This part joins a filament printer's hot end, feed lever and spring to the drive motor. 5,000 a year. Datum: the shaft's axis and the motor's face; x right, y up, z forward.

- Motor: 42.3 mm square, four M3 holes on a 31 mm square, pilot 22 mm across and 2 high.
- Lever: pivots on the upper left motor screw, on a 0.5 mm washer. Its rear face runs at z = 3.5 and sweeps over the upper right screw.
- Hot end: hangs on a vertical M6 x 1 threaded tube at x = -6.3, z = 10, which ends at y = -8.1 and carries a 3 mm lock nut. A heat sink is screwed up from below.
- Spring: 7.5 mm across, foot at y = -11.5, x = 11.7, z = 10. An M3 x 12 button-head screw from below locates it at x = 10.4, tip at y = -6.1.
- Loads: 50 N sideways at y = -57.6; 170 N down on the M3 screw and the spring together.
- Visible, in black.

The neighbours ask for a thin plate behind the lever and a deep shelf for the spring and hot end. That is an L, the same across the whole width, so I saw it from a 6063-T6 extrusion, then mill, drill, tap and anodise it black.

The plate is 3 mm thick, which with the washer puts the lever at 3.5. The upper right hole is countersunk, so its screw lies flush under the lever. The 22.1 mm bore clears the pilot and ends 0.45 mm above the ledge.

The ledge is 9 mm high, all of it M6 thread, to hold the hot end against a sideways knock. At 16 mm deep it leaves 3 mm of metal in front of that thread. The two lower motor screws pass through the ledge and tie it directly to the motor. The M3 screw's head sits in a recess 2.4 mm deep, which brings its tip to the height asked and leaves 6.6 mm of thread for its share of the 170 N.

CAD program (FreeCAD, mm):

```python
"""Base."""

import FreeCAD as App
import Part
from FreeCAD import Vector

BOLT_PITCH = 31
PILOT_D = 22
SUNK_D = 6.72
PATH_X, PATH_Z = -6.3, 10  # the filament's line, from the shaft and the motor's face
M3_CLEAR = 3.4
BASE_W, BASE_H, PLATE_T = 42, 41, 3
LEDGE_H, LEDGE_T = 9, 16
BASE_TOP_R, BASE_FOOT_R = 3.5, 2.5
PILOT_BORE = PILOT_D + 0.1
RETAINER_X = 10.4
RETAINER_D = 3
RETAINER_SUNK = 2.4
LEDGE_BOTTOM = -BASE_H / 2
LEDGE_TOP = LEDGE_BOTTOM + LEDGE_H
BOLT = BOLT_PITCH / 2
BOLTS = [(-BOLT, BOLT), (BOLT, BOLT), (BOLT, -BOLT), (-BOLT, -BOLT)]
SUNK_BOLT = BOLTS[1]  # the screw behind the lever's arm is countersunk
RECESS_D = 8.2
THREAD_D = 6

base = Part.makeBox(BASE_W, BASE_H, LEDGE_T, Vector(-BASE_W / 2, LEDGE_BOTTOM, 0))
upright = [e for e in base.Edges if e.BoundBox.ZLength > LEDGE_T / 2]
base = base.makeFillet(BASE_TOP_R, [e for e in upright if e.CenterOfMass.y > 0])
upright = [e for e in base.Edges if e.BoundBox.ZLength > LEDGE_T / 2]
base = base.makeFillet(BASE_FOOT_R, [e for e in upright if e.CenterOfMass.y < 0])
base = base.cut(
    Part.makeBox(BASE_W, BASE_H, LEDGE_T, Vector(-BASE_W / 2, LEDGE_TOP, PLATE_T))
)  # leaves plate and ledge

holes = [Part.makeCylinder(PILOT_BORE / 2, LEDGE_T)]
for x, y in BOLTS:
    holes.append(Part.makeCylinder(M3_CLEAR / 2, LEDGE_T, Vector(x, y, 0)))
base = base.cut(holes)

sunk_depth = SUNK_D / 2  # 90 degree head
base = base.cut(
    Part.makeCone(0, SUNK_D / 2, sunk_depth, Vector(*SUNK_BOLT, PLATE_T - sunk_depth))
)

along_y = Vector(0, 1, 0)
path = Vector(PATH_X, LEDGE_BOTTOM, PATH_Z)
retainer = Vector(RETAINER_X, LEDGE_BOTTOM, PATH_Z)
base = base.cut(Part.makeCylinder(THREAD_D / 2, LEDGE_H, path, along_y))
# M3 for the retainer screw
base = base.cut(Part.makeCylinder(RETAINER_D / 2, LEDGE_H, retainer, along_y))
base = base.cut(Part.makeCylinder(RECESS_D / 2, RETAINER_SUNK, retainer, along_y))

result = base.removeSplitter()
Part.show(result)
```
